The brake cable of a rollator runs down the outer side of the frame's lower rail. It needs one holder near the rail's front end, so that it doesn't hang out and catch on things.

Datum: the rail's middle plane. The rail is a painted flat-oval tube, 32 mm high and 22 mm wide, with flat sides. Its rear end is still open when the holder goes on. The cable's sheath is 4.5 mm thick and must be able to slide lengthwise. Some 180 mm further back it enters an adjuster, 17.5 mm out from the datum, and should run there without a kink.

The only load is the sheath's own springiness. Outdoor use; no drilling in the rail here. 40,000 a year, the same piece for left and right.

Because the rail's rear end is open at assembly, the holder can be a closed ring that slides on. It needs no screw and cannot spring off. It is moulded in PA6, which stretches a little: the opening is 0.06 mm smaller than the bare rail each way, and the paint adds to the grip.

That grip doesn't last outdoors. PA6 takes up water and grows, by some 0.7% in ordinary air and more in the wet. Over 32 mm that is 0.2 mm, as much as the 0.06 mm and two coats of paint of some 0.07 mm together. By its grip alone the ring then comes loose and can slide down the rail, which falls 21.5° toward the rear. So each ring is glued at its place, with a weatherproof silane-modified polymer of a grade that holds on both polyamide and the paint. This glue stays elastic, and gives as the ring grows. With the ring in place, a bead some 2 mm thick is laid along its rear edge, on the flat side without the eye. The press fit holds the ring until the glue has set.

The wall is about 2.25 mm and the length 12 mm. On one flat side stands an eye with a 5.4 mm hole, in which the 4.5 mm sheath slides freely. Its centre is 15.5 mm from the rail's middle plane, 2 mm closer than the adjuster, a gentle slope over 180 mm.

The ring is even about its middle, so the same piece turned over serves the other side. The outside tapers from the middle to both ends, to leave the mould.

CAD program (CadQuery, mm):

```python
"""Cable clip."""

import cadquery as cq

RAIL_H = 32
RAIL_W = 22

CLIP_EYE = RAIL_W / 2 + 4.5

eye = (
    cq.Workplane("YZ")
    .center((RAIL_W / 2 + CLIP_EYE) / 2, 0)
    .slot2D(CLIP_EYE - RAIL_W / 2 + 9.5, 9.5)
    .extrude(6, taper=1)
)

clip = (
    cq.Workplane("YZ")
    .slot2D(RAIL_H + 4.5, RAIL_W + 4.5, 90)
    .extrude(6, taper=1)
    .union(eye)
    .mirror("YZ", union=True)
)

# The rail's opening is tight, to hold the ring until the glue at its rear edge has set
openings = (
    cq.Workplane("YZ")
    .slot2D(RAIL_H - 0.06, RAIL_W - 0.06, 90)
    .moveTo(CLIP_EYE, 0)
    .circle(2.7)
    .extrude(6, both=True)
)

result = clip.cut(openings)
```
